A robot's gas counterbalancer hangs from its column by this piece and pulls on it with 24 kN, swinging a little at every move. Distances are from the pivot's axis. Two collared bronze bushes, 58 mm outside, are pressed in from both sides, with their collars 46 mm apart. The cylinder tube begins at 68 mm. It is 100 mm outside and 63 mm in bore, and has four M10 threads on an 83 mm circle, at 60°, 120°, 240° and 300° from the direction square to the pivot's axis. A 6 mm bracket plate with a 63.5 mm hole is clamped in front of it. The piston comes within about 79 mm. This end of the tube holds only air, which must breathe freely without letting dust in. 400 a year.

An eye across the axis and a round flange square to it are awkward to mill from a block, so this is a casting in ductile iron with a cored eye. The eye has an outside radius of 42 mm round the 58 mm bore. The two sides together give about 1,150 mm², so 24 kN makes 21 MPa. The round neck of 44 mm sees 16 MPa. Both are low, which suits a load that repeats for years. Both mouths of the bore have a 0.5 mm lead-in, because a sharp one can shave the bush that is pressed in there.

The flange is 12 mm thick under the four M10 heads. A spigot just under 63 mm passes through the bracket plate and 5 mm into the tube. It centres both and ends at 73 mm, clear of the piston.

Two 4 mm vents run through spigot and flange beside the neck. Each ends in an M5 thread for a sintered breather, which lets air pass and holds dust back.

The model, in CadQuery:

```python
"""Rear eye."""

import math
import cadquery as cq

LEAD_IN = 0.5
PILOT_PLAY = 0.04
PITCH = {5: 0.8}
CLEARANCE = {10: 11}
HEAD = {10: 16}  # ISO 4762
EYE_RADIUS = 42
EYE_WIDTH = 46
BUSH_OUTSIDE = 58
BORE = 63
BARREL_FROM = 68
BARREL_CIRCLE = 83
BARREL_SPIGOT = 5
REAR_FLANGE = 50
BRACKET_SHEET = 6


def polar(radius, angle):
    return radius * math.cos(math.radians(angle)), radius * math.sin(math.radians(angle))


def turned(profile, plane="XZ"):
    """Revolves corners about the workplane's vertical axis."""
    return cq.Workplane(plane).polyline(profile).close().revolve(360, (0, 0, 0), (0, 1, 0))


REAR_SCREWS = [polar(BARREL_CIRCLE / 2, angle) for angle in (60, 120, 240, 300)]
REAR_FACE = BARREL_FROM - BRACKET_SHEET
VENTS = [polar(54 / 2, angle) for angle in (90, 270)]
SPIGOT_END = BARREL_FROM + BARREL_SPIGOT

# Eye, with draft to both sides of its middle
side = EYE_WIDTH / 2
side_radius = EYE_RADIUS - side / (side + 2)
eye = turned([(0, -side), (side_radius, -side), (EYE_RADIUS, 0), (side_radius, side), (0, side)], "XY")

# Neck, flange and spigot
spigot = (BORE - PILOT_PLAY) / 2
flange = (
    turned([(0, 33), (22, 34), (22, REAR_FLANGE - 3), (52, REAR_FLANGE - 2), (52, REAR_FACE),
            (spigot, REAR_FACE), (spigot, SPIGOT_END), (0, SPIGOT_END)])
    .edges("%CIRCLE")
    .filter(lambda e: abs(e.radius() - 22) < 0.01 and e.Center().z > 40)
    .fillet(3)
)

# Bush seat
# The second bush is pressed in from the near side
r = BUSH_OUTSIDE / 2
seat = turned([(0, -side - LEAD_IN), (r + LEAD_IN * 2, -side - LEAD_IN), (r, -side + LEAD_IN),
               (r, side - LEAD_IN), (r + LEAD_IN * 2, side + LEAD_IN), (0, side + LEAD_IN)], "XY")

body = eye.union(flange).cut(seat)

# Vents
vents = cq.Workplane("XY", origin=(0, 0, SPIGOT_END - 29)).pushPoints(VENTS).circle(4 / 2).extrude(30)
body = body.cut(vents)

# Breathers, tapped from below
start = REAR_FLANGE - 3
core = (5 - PITCH[5]) / 2
drilled = start + 8 + 3 * PITCH[5]
breather = turned([(0, start - 0.5), (5 / 2, start - 0.5), (5 / 2, start + 8), (core, start + 8),
                   (core, drilled), (0, drilled + core * math.tan(math.radians(20)))])
for x, y in VENTS:
    body = body.cut(breather.translate((x, y, 0)))

# Clearance holes from the plane that the heads bear on
screws = (
    cq.Workplane("XY", origin=(0, 0, REAR_FLANGE))
    .pushPoints(REAR_SCREWS)
    .circle(CLEARANCE[10] / 2)
    .extrude(REAR_FACE - REAR_FLANGE + 1)
)
heads = (
    cq.Workplane("XY", origin=(0, 0, REAR_FLANGE))
    .pushPoints(REAR_SCREWS)
    .circle((HEAD[10] + 2) / 2)
    .extrude(-5)
)

result = body.cut(screws).cut(heads)
```
